This is the throw-away holder for a filter frit, clamped between a nut and a housing. Make it cheap: 10,000 a year go into new filters, and spares come on top.

Measure from the nut's flat nose, which is 10.9 mm across with a 4.4 mm bore. Going downstream:
- 0 to 0.96 mm: a clamped PEEK ring, 5.82 mm outside and 1.0 mm long when free. It is pressed into your part and holds a 4 × 1 mm porous frit.
- 1.06 to 2.26 mm: housing guide, 7.5 mm, ending in a shoulder
- 2.26 to 3.17 mm: recess, 4.8 mm, with a lead-in
- 3.51 mm: where the housing's 100° conical seat measures 4.0 mm. Seal here.
- 3.66 mm: housing floor

The seat has a yield of 515 MPa and must survive 50 changes. The nose turns, so it may touch only the ring, unless forced. The clamp gives 1.1 to 1.7 kN. A clogged frit pushes with 528 N at 420 bar. The liquid is water or organic solvent.

The seat must outlive this part, so I use annealed 316L, 180 HV at most, whose edge yields first. It is turned from round bar in two holdings and passivated.

A 4.7 mm boss enters the recess with 0.05 mm a side. Its 0.35 mm, 45° chamfer leaves a 4.0 mm edge, which meets the wider cone alone. At 1.1 kN the edge carries 88 N/mm.

The pocket is 5.8 mm across, 0.02 mm tight on the ring, with a lead-in for pressing. At 0.85 mm deep it keeps the rim 0.11 mm from the nose, yet offers a steel stop if the nut is forced. The 7.2 mm flange leaves a 0.7 mm rim, which is thin for 420 bar and must be tested.

The frit rests on a ledge round a 3 mm collecting cone: 528 N over 5.5 mm² is 96 MPa, with 56% of its face open. A 0.8 mm throat drains the cone into the boss's 2.3 mm bore.

CAD program (CadQuery, mm):

```python
"""Frit carrier. z = 0 is its rim, 0.11 mm downstream of the clamped nut's nose; z grows downstream."""

from math import radians, tan
import cadquery as cq

DRILL_POINT = 140  # the cones that spread and gather the flow
POINT_SLOPE = 1 / tan(radians(DRILL_POINT / 2))
FLANGE_D = 7.2
FLANGE_L = 2
FLANGE_CHAMFER = 0.15
BOSS_D = 4.7
BOSS_L = 1.4
BOSS_CHAMFER = 0.35
BOSS_BORE_D = 2.3
BOSS_BORE_L = 1
CARRIER_L = FLANGE_L + BOSS_L
POCKET_D = 5.8
POCKET_L = 0.85
POCKET_MOUTH_D = 6
POCKET_LEAD_ANGLE = 30
POCKET_LEAD = (POCKET_MOUTH_D - POCKET_D) / 2 / tan(radians(POCKET_LEAD_ANGLE))
COLLECTOR_D = 3
THROAT_D = 0.8


def turned(*points):
    """Round feature, from the (diameter, z) points of its half section."""
    return (
        cq.Workplane("XZ")
        .polyline([(d / 2, z) for d, z in points])
        .close()
        .revolve(360, (0, 0, 0), (0, 1, 0))
    )


def drilled(d, top, depth):
    """Hole that ends in the drill's point."""
    return turned((0, top), (d, top), (d, top - depth), (0, top - depth - d / 2 * POINT_SLOPE))


# Flange
carrier = (
    cq.Workplane("XY")
    .circle(FLANGE_D / 2)
    .extrude(FLANGE_L)
    .edges("%CIRCLE")
    .chamfer(FLANGE_CHAMFER)
)

# Hollow boss
carrier = (
    carrier.faces(">Z")
    .workplane()
    .circle(BOSS_D / 2)
    .extrude(BOSS_L)
    .faces(">Z")
    .edges()
    .chamfer(BOSS_CHAMFER)
    .cut(drilled(BOSS_BORE_D, CARRIER_L, BOSS_BORE_L))
)

# Pocket for ring and frit, a ledge that carries the frit, and the cone and throat that drain it
pocket = turned(
    (0, 0),
    (POCKET_MOUTH_D, 0),
    (POCKET_D, POCKET_LEAD),
    (POCKET_D, POCKET_L),
    (COLLECTOR_D, POCKET_L),
    (0, POCKET_L + COLLECTOR_D / 2 * POINT_SLOPE),
)
carrier = carrier.cut(pocket).faces(">Z").workplane().hole(THROAT_D)

result = carrier
```
